An oil-filled gearbox has a service opening in its flat underside, 104 × 58 mm with 10 mm corners, closed by a 4 mm steel plate of 132 × 86 mm with 7 mm corners. Design the seal between them: six M5 screws pass through the joint at x = -58, 0 and 58 mm and y = ±36 mm from the opening's centre, and mineral gear oil stands on it all the time. The machine bed lies 6.5 mm below the underside and the plate must stay at least 1 mm clear of it; 400 seals are needed a year.

The joint is flat and always wet with oil, so I cut a flat gasket from NBR sheet by laser; 400 a year don't call for a mould. Its outline follows the plate and its window follows the opening, which leaves a band 14 mm wide all round.

The screws run down the middle of that band. With 5.5 mm holes, at least 4.25 mm of rubber remains around each screw, so oil has no short way out along a thread.

The sheet is 1 mm thick and is meant to be squeezed to 0.8 mm. The plate's outer face then stands 4.8 mm below the underside, 1.7 mm clear of the bed.

The model, in CadQuery:

```python
"""Cover gasket."""

import cadquery as cq

M4, M5, M6, M8 = (4, 0.7), (5, 0.8), (6, 1), (8, 1.25)
CLEARANCE = {M4: 4.5, M5: 5.5, M6: 6.6, M8: 9}
HATCH = (104, 58)
COVER = (132, 86)
GASKET_T = 1
COVER_HOLE = CLEARANCE[M5]
COVER_SCREWS = [(x, y) for x in (-58, 0, 58) for y in (-36, 36)]


def hatch_outline():
    return cq.Sketch().rect(*HATCH).vertices().fillet(10)


hatch = cq.Workplane("XY").placeSketch(hatch_outline()).extrude(GASKET_T)

gasket = (
    cq.Workplane("XY")
    .rect(*COVER)
    .extrude(GASKET_T)
    .edges("|Z")
    .fillet(7)
    .cut(hatch)
    .faces(">Z")
    .workplane(origin=(0, 0, 0))
    .pushPoints(COVER_SCREWS)
    .hole(COVER_HOLE)
)

result = gasket
```
